A single nut clamps the cover of a drip oiler onto its glass and gaskets. Heights are from the spring washer that it bears on.

- Thread: M10×1 on a central stem.
- Washer: 18.4 mm across, resting on a boss of the cover that is 13.6 mm across. On one side an arm bends up from its edge, and the bend starts 9.36 mm from the axis.
- Above: a knurled adjuster 15.5 mm across. Its lower face works down to 5.2 mm, and some reserve below that is wanted for glasses that come long.
- Clamping force: 1,000 N, from about 2 N m.
- Owners must be able to undo it with an ordinary spanner.
- It is in view, next to polished parts. 1,500 a year.

Height is short here. At 4.4 mm the nut has a little over four turns of M10×1 and leaves 0.8 mm of reserve under the adjuster's lowest working position.

The hexagon is 16 mm across flats, a common spanner size and wider than the 15.5 mm adjuster above. Its corners are turned down to 17.8 mm.

The load goes down through the boss, which the hexagon alone would cover. A flange 18.4 mm across and 0.8 mm thick covers the washer's overhanging edge, so that a spanner rests on the nut and not on the spring, and still ends just short of the arm's bend.

It is free-cutting brass, sawn from bar, milled on the flats, turned and threaded, then polished to match its neighbours.

The part in OpenSCAD (millimetres):

```openscad
// Jam nut.

$fn = 96;

TOP_D = 10;
NUT_AF = 16;
NUT_CORNER_D = 17.8;
NUT_H = 4.4;
NUT_BEVEL = 0.6;
FLANGE_D = 18.4;
FLANGE_T = 0.8;

eps = 0.01;

NUT_TOP = [
    [NUT_AF / 2, NUT_H],
    [NUT_CORNER_D / 2, NUT_H - NUT_BEVEL],
    [NUT_CORNER_D / 2, 0]
];

module hex_body() {
    intersection() {
        rotate_extrude()
            polygon(concat([[0, 0], [0, NUT_H]], NUT_TOP));
        translate([0, 0, -eps])
            cylinder(h = NUT_H + 2 * eps, d = NUT_AF / cos(30), $fn = 6);
    }
}

module nut() {
    difference() {
        union() {
            hex_body();
            cylinder(h = FLANGE_T, d = FLANGE_D);
        }
        translate([0, 0, -eps])
            cylinder(h = NUT_H + 2 * eps, d = TOP_D);
    }
}

nut();
```
